This part closes the rear of an 80 mm square servo motor, carries the rear bearing and houses the encoder. Positions are mm behind its joint with the housing; x across, y up.

- Housing: 74 mm bore, M3 screws at (±35.3, ±20.8), 4 mm dowel at (20.8, -35.3) standing out 5 mm. The bore centres; the dowel only clocks. The sides are 50 mm flats. Four M6 mounting screws on a 90 mm circle go in from the rear along a groove in each corner, which must run on past this part.
- Bearing 32 x 9 from -9 to 0. It must slide endwise but not creep round. Behind it lie a spring washer, 1.6 high when loaded with 49 N, and a 0.5 shim.
- Encoder board, 52 across, underside at 8.2; three M2.5 screws on radius 22 at 8°, 128° and 248°. The sensor under its middle reads a magnet on the shaft's end, whose holder is 10 across and reaches back to 6.
- Cover at 24: 72 mm register, M3 at (±20.8, ±35.3).
- Cable outlet on top, 39.5 above the axis, centred at x 12, 9 back: 8.7 mm passage, M2 screws at x 2.25, 3.25 back, and at x 21.75, 14.75 back.
- 179 N across the bearing, 105 °C, IP65. 60,000 a year.

One wall has to carry a bearing on its front and a board on its rear, so I cast it in A380 with a 2.6 mm web between two open rooms. Six ribs stiffen the web round the bearing's boss.

The bearing seat is turned to 32.02 mm so that the outer ring can slide under the spring. A groove in the seat, its floor 1.35 mm from the bearing, takes an O-ring of 1.5 mm cord. That light squeeze stops creep without locking the ring. The washer and shim rest on a step 2.1 mm behind the joint.

The front register is 73.96 mm across with its own O-ring groove. The dowel's slot is radial, 5 mm long and 4.04 mm wide, so it can't fight the register.

Three tapered posts rise from the web to 8.2 mm for the board. The housing screws are sunk in counterbores and clamp 6 mm of metal, which keeps their heads below the cover. Two notches at the rear edge let the cover be pried off.

CAD program (FreeCAD, mm):

```python
"""End shield.

The part is drawn with z = 0 at its joint with the housing and z toward the rear. The names that end in _AT or _END
count from the motor's flange face, which lies HOUSING_L ahead of that joint.
"""

import math
import FreeCAD as App
import Part
from FreeCAD import Vector

FRAME = 80
FLAT_W, GROOVE_R, GROOVE_LEAN, EDGE_R = 50, 7, 3, 1
DRAFT, CORE_DRAFT, CAST_R, LEAD_IN = 1, 2.5, 1.5, 0.5
HOUSING_L = 84
RIB_T = 2
REGISTER_D, REGISTER_L, REGISTER_PLAY, REGISTER_LEAD = 74, 5, 0.04, (0.5, 1.5)
ORING_GROOVE_W = 2
ORING_GROOVE_DEEP = 1.25
ORING_FROM_FACE = 2.7
LOBE = (35.3, 20.8)  # middle of the metal between a flat and a groove
DOWEL_D = 4
DOWEL_HOLE_DEEP = 5
DOWEL_PLAY = 0.04
DOWEL_SLOT_L = 5
POCKET_D = 4.7
SHIELD_POCKET = 11.5
SMALL_POCKET_D = 3.6  # where the dowel's slot is milled
THREADS = {2: (0.4, 2.3), 2.5: (0.45, 2.7), 3: (0.5, 3.4), 5: (0.8, 5.5), 10: (1, 10.5)}
OUTLET_SCREW, OUTLET_TAP = (2, 6), (3.35, 4)
SHIELD_SCREW = (3, 12)
COVER_SCREW, COVER_TAP = (3, 8), (5.8, 6.8)
BOARD_SCREW = (2.5, 6)
REAR_BEARING, REAR_BEARING_AT = (15, 32, 9, 20.4), 75  # 6002
WAVE_H = 1.6
SHIM_T = 0.5
CREEP_GROOVE_DEEP = 1.35  # a light squeeze, greased: the rear ring drags less than the wave washer pushes
REAR_BEARING_END = REAR_BEARING_AT + REAR_BEARING[2]
SHAFT_END = 85
HOLDER_H = 5
SENSOR_GAP = 1
SENSOR = (4.4, 5, 1.2)
ENCODER_TURN = -22
POST_D, POST_RADIUS, POST_ANGLES = 6, 22, (30, 150, 270)
ENCODER_BOARD_AT = SHAFT_END + HOLDER_H + SENSOR_GAP + SENSOR[2]
SHIELD_L, SHIELD_WEB, SHIELD_BACK, SHIELD_HOLE, SHIELD_PAD = 24, 2.6, 4.4, 24, 39.5
REAR_BOSS_D, REAR_SEAT_PLAY, SPIGOT_BORE, SHIELD_RIBS, SHIELD_RIB_H = 39, 0.02, 67, 6, 4
SHIELD_CLAMP, COUNTERBORE_D, CHAMBER_D = 6, 6, 71
COVER_REGISTER_D = 72
PRY_W, PRY_H, PRY_DEEP, PRY_Y = 6, 1.5, 2.5, 12  # two notches under the cover's rim
OUTLET_W = 28.5
OUTLET_SCREW_PITCH = 24
ENCODER_WAY_D = 8.7
ENCODER_OUTLET_X = 12
ENCODER_OUTLET_AT = 93
ENCODER_OUTLET = (24, 16)
LUG_R = (OUTLET_W - OUTLET_SCREW_PITCH) / 2


def tan(degrees):
    return math.tan(math.radians(degrees))


def polar(radius, degrees):
    return radius * math.cos(math.radians(degrees)), radius * math.sin(math.radians(degrees))


def turned(point, degrees):
    """A corner, with its radius if it has one, turned about the origin."""
    c, s = polar(1, degrees)
    return (point[0] * c - point[1] * s, point[0] * s + point[1] * c, *point[2:])


def four(x, y):
    return [(x, y), (-x, y), (-x, -y), (x, -y)]


def outline(corners, z=0):
    """A closed wire through corners (x, y) or (x, y, radius)."""
    points = [Vector(c[0], c[1], z) for c in corners]
    count = len(points)
    starts, ends, arcs = [], [], []
    for i, corner in enumerate(corners):
        point = points[i]
        if len(corner) < 3:
            starts.append(point)
            ends.append(point)
            arcs.append(None)
            continue
        radius = corner[2]
        back = (points[i - 1] - point).normalize()
        ahead = (points[(i + 1) % count] - point).normalize()
        half = back.getAngle(ahead) / 2
        start = point + back * (radius / math.tan(half))
        end = point + ahead * (radius / math.tan(half))
        middle = point + (back + ahead).normalize() * (radius / math.sin(half) - radius)
        starts.append(start)
        ends.append(end)
        arcs.append(Part.Arc(start, middle, end).toShape())
    edges = []
    for i in range(count):
        if arcs[i]:
            edges.append(arcs[i])
        edges.append(Part.LineSegment(ends[i], starts[(i + 1) % count]).toShape())
    return Part.Wire(edges)


def profile(corners):
    """Half a section (radius, z), to be revolved about z."""
    return Part.Face(outline(corners)).rotated(Vector(0, 0, 0), Vector(1, 0, 0), 90)


def tap_drill(d):
    return d - THREADS[d][0]


def drilled(d, depth):
    """Half the section of a blind hole that goes down from z = 0, with the drill's point."""
    return [(0, 0), (d / 2, 0), (d / 2, -depth), (0, -depth - d / 2 * tan(20))]


def tapped(d, depths):
    return [(0, 0), (d / 2, 0), (d / 2, -depths[0]), (tap_drill(d) / 2, -depths[0]), *drilled(tap_drill(d), depths[1])[2:]]


def cutter(corners):
    return profile(corners).revolve(Vector(0, 0, 0), Vector(0, 0, 1), 360)


def pocket(depth, d=POCKET_D):
    """A cored hole that goes up from z = 0."""
    return cutter([(0, -1), (d / 2 + tan(CORE_DRAFT), -1), (d / 2 - depth * tan(CORE_DRAFT), depth, 1), (0, depth)])


SHIELD_SCREWS, COVER_SCREWS, DOWEL_PLACE = four(*LOBE), four(*LOBE[::-1]), (LOBE[1], -LOBE[0])
DOWEL_ANGLE = math.degrees(math.atan2(*DOWEL_PLACE[::-1]))
POSTS = [polar(POST_RADIUS, a + ENCODER_TURN) for a in POST_ANGLES]
ENCODER_LUGS = four(ENCODER_OUTLET[0] / 2 - LUG_R, ENCODER_OUTLET[1] / 2 - LUG_R)[1::2]
GROOVE_CORNER = (FLAT_W / 2 + FRAME / 2 * tan(GROOVE_LEAN)) / (1 + tan(GROOVE_LEAN))


def frame_section(z, inset=0):
    """The square frame, with a groove along each corner for the mounting screws."""
    half, shift = FRAME / 2 - inset, inset / math.cos(math.radians(GROOVE_LEAN))
    edge, corner = FLAT_W / 2 - shift + inset * tan(GROOVE_LEAN), GROOVE_CORNER - shift / (1 + tan(GROOVE_LEAN))
    quarter = [(half, edge, EDGE_R - inset), (corner, corner, GROOVE_R + inset), (edge, half, EDGE_R - inset)]
    return outline([turned(c, 90 * k) for k in range(4) for c in quarter], z)


def drafted_frame(length, angle):
    return Part.makeLoft([frame_section(0), frame_section(length, length * tan(angle))], True, True)


def ribs(count, start, inner, outer, base, height):
    """Radial ribs that stand on z = base; a negative height points to the front."""
    root = RIB_T / 2 + abs(height) * tan(CORE_DRAFT)
    section = [(-root, base), (root, base), (RIB_T / 2, base + height), (-RIB_T / 2, base + height), (-root, base)]
    rib = Part.Face(Part.makePolygon([Vector(inner, y, z) for y, z in section])).extrude(Vector(outer - inner, 0, 0))
    return [rib.rotated(Vector(0, 0, 0), Vector(0, 0, 1), start + 360 / count * k) for k in range(count)]


def shield_ribs():
    return ribs(SHIELD_RIBS, ENCODER_TURN, REAR_BOSS_D / 2 - 1, SPIGOT_BORE / 2 + 1, SHIELD_BACK - SHIELD_WEB + 1, -SHIELD_RIB_H - 1)


def spigot(d):
    """The outside of a register with its O-ring groove, from its tip to the joint face."""
    r, root = (d - REGISTER_PLAY) / 2, d / 2 - ORING_GROOVE_DEEP
    near, far = ORING_GROOVE_W / 2 - ORING_FROM_FACE, -ORING_GROOVE_W / 2 - ORING_FROM_FACE
    return [(r - LEAD_IN, -REGISTER_L), (r, LEAD_IN - REGISTER_L), (r, far), (root, far), (root, near), (r, near), (r, 0)]


BOSS_FACE = REAR_BEARING_AT - HOUSING_L - 1
WASHER_SEAT = REAR_BEARING_END + WAVE_H + SHIM_T - HOUSING_L
POST_TOP = ENCODER_BOARD_AT - HOUSING_L
WEB_FACE = SHIELD_BACK - SHIELD_WEB
CREEP_RING = REAR_BEARING_AT + REAR_BEARING[2] / 2 - HOUSING_L  # an O-ring keeps the floating outer ring from creeping round in the aluminium
SHIELD_ROOM = [(REAR_BOSS_D / 2, BOSS_FACE), (REAR_BOSS_D / 2 + (WEB_FACE - BOSS_FACE) * tan(CORE_DRAFT), WEB_FACE, 1),
               (SPIGOT_BORE / 2 - (WEB_FACE + REGISTER_L) * tan(2 * CORE_DRAFT), WEB_FACE, CAST_R), (SPIGOT_BORE / 2, -REGISTER_L)]
CHAMBER_SEAT = SHIELD_L - REGISTER_L - 1
CHAMBER = [(CHAMBER_D / 2 - (CHAMBER_SEAT - SHIELD_BACK) * tan(CORE_DRAFT), SHIELD_BACK, CAST_R), (CHAMBER_D / 2, CHAMBER_SEAT)]


def posts():
    height = POST_TOP - SHIELD_BACK + 1
    return [Part.makeCone(POST_D / 2 + height * tan(2 * CORE_DRAFT), POST_D / 2, height, Vector(x, y, SHIELD_BACK - 1)) for x, y in POSTS]


def shield_pockets():
    return [pocket(SHIELD_POCKET, SMALL_POCKET_D if place == DOWEL_PLACE else POCKET_D).translated(Vector(*place, 0)) for place in COVER_SCREWS]


def dowel_slot():
    r = (DOWEL_D + DOWEL_PLAY) / 2
    half = DOWEL_SLOT_L / 2 - r
    wire = Part.Wire([
        Part.LineSegment(Vector(-half, -r, 0), Vector(half, -r, 0)).toShape(),
        Part.Arc(Vector(half, -r, 0), Vector(half + r, 0, 0), Vector(half, r, 0)).toShape(),
        Part.LineSegment(Vector(half, r, 0), Vector(-half, r, 0)).toShape(),
        Part.Arc(Vector(-half, r, 0), Vector(-half - r, 0, 0), Vector(-half, -r, 0)).toShape(),
    ])
    slot = Part.Face(wire).extrude(Vector(0, 0, DOWEL_HOLE_DEEP + 1))
    return slot.rotated(Vector(0, 0, 0), Vector(0, 0, 1), DOWEL_ANGLE).translated(Vector(*DOWEL_PLACE, 0))


def pry_notches():
    """They open to the rear and to the two sides, and widen for the die."""
    depth = FRAME / 2 - SHIELD_L * tan(DRAFT) - PRY_DEEP
    sections = []
    for z, grow in ((SHIELD_L - PRY_H, 0), (SHIELD_L + PRY_H, 2 * PRY_H * tan(2 * CORE_DRAFT))):
        x1, x2 = depth - grow, depth + 2 * PRY_DEEP + grow
        y1, y2 = PRY_Y - PRY_W / 2 - grow, PRY_Y + PRY_W / 2 + grow
        sections.append(outline([(x, y, LEAD_IN + grow) for x, y in ((x1, y1), (x2, y1), (x2, y2), (x1, y2))], z))
    notch = Part.makeLoft(sections, True, True)
    return [notch.rotated(Vector(0, 0, 0), Vector(0, 0, 1), turn) for turn in (0, 180)]


seat, mouth = (REAR_BEARING[1] + REAR_SEAT_PLAY) / 2, COVER_REGISTER_D / 2

shield = drafted_frame(SHIELD_L, DRAFT).cut(Part.makeCylinder(SPIGOT_BORE / 2 + 1, SHIELD_L))
core = cutter([(SHIELD_HOLE / 2, SHIELD_BACK), (SHIELD_HOLE / 2, WASHER_SEAT), (seat, WASHER_SEAT), (seat, BOSS_FACE + LEAD_IN), (seat + LEAD_IN, BOSS_FACE),
               *SHIELD_ROOM, *spigot(REGISTER_D), (spigot(REGISTER_D)[-1][0], SHIELD_L), (SPIGOT_BORE / 2, SHIELD_L)])
shield = shield.fuse(core).removeSplitter()
shield = shield.cut(cutter([(0, SHIELD_BACK), *CHAMBER, (mouth, CHAMBER_SEAT), (mouth, SHIELD_L - REGISTER_LEAD[1]),
                            (mouth + REGISTER_LEAD[0], SHIELD_L), (0, SHIELD_L)]))
shield = shield.cut(Part.makeCylinder(REAR_BEARING[1] / 2 + CREEP_GROOVE_DEEP, ORING_GROOVE_W, Vector(0, 0, CREEP_RING - ORING_GROOVE_W / 2)))
shield = shield.fuse(shield_ribs() + posts()).removeSplitter()

holes = [Part.makeCylinder(BOARD_SCREW[0] / 2, SHIELD_L, Vector(x, y, 0)) for x, y in POSTS]
holes += [Part.makeCylinder(THREADS[SHIELD_SCREW[0]][1] / 2, SHIELD_L, Vector(x, y, 0)) for x, y in SHIELD_SCREWS]
shield = shield.cut(holes)
shield = shield.cut([Part.makeCylinder(COUNTERBORE_D / 2, SHIELD_L, Vector(x, y, SHIELD_CLAMP)) for x, y in SHIELD_SCREWS])
shield = shield.cut([cutter(tapped(COVER_SCREW[0], COVER_TAP)).translated(Vector(x, y, SHIELD_L)) for x, y in COVER_SCREWS])
shield = shield.cut(shield_pockets())
shield = shield.cut(dowel_slot())
shield = shield.cut(pry_notches())

top = App.Placement(Vector(0, SHIELD_PAD, ENCODER_OUTLET_AT - HOUSING_L), App.Rotation(Vector(1, 0, 0), -90))
shield = shield.cut(Part.makeBox(2 * FRAME, FRAME, 2 * FRAME, Vector(-FRAME, SHIELD_PAD, -FRAME)))
outlet = [(cutter(tapped(OUTLET_SCREW[0], OUTLET_TAP)), ENCODER_OUTLET_X + x, y) for x, y in ENCODER_LUGS]
outlet.append((cutter(drilled(ENCODER_WAY_D, FRAME / 8)), ENCODER_OUTLET_X, 0))
for tool, x, y in outlet:
    shield = shield.cut(tool.rotated(Vector(0, 0, 0), Vector(1, 0, 0), -90).translated(top.multVec(Vector(x, y, 0))))

result = shield.removeSplitter()
Part.show(result)
```
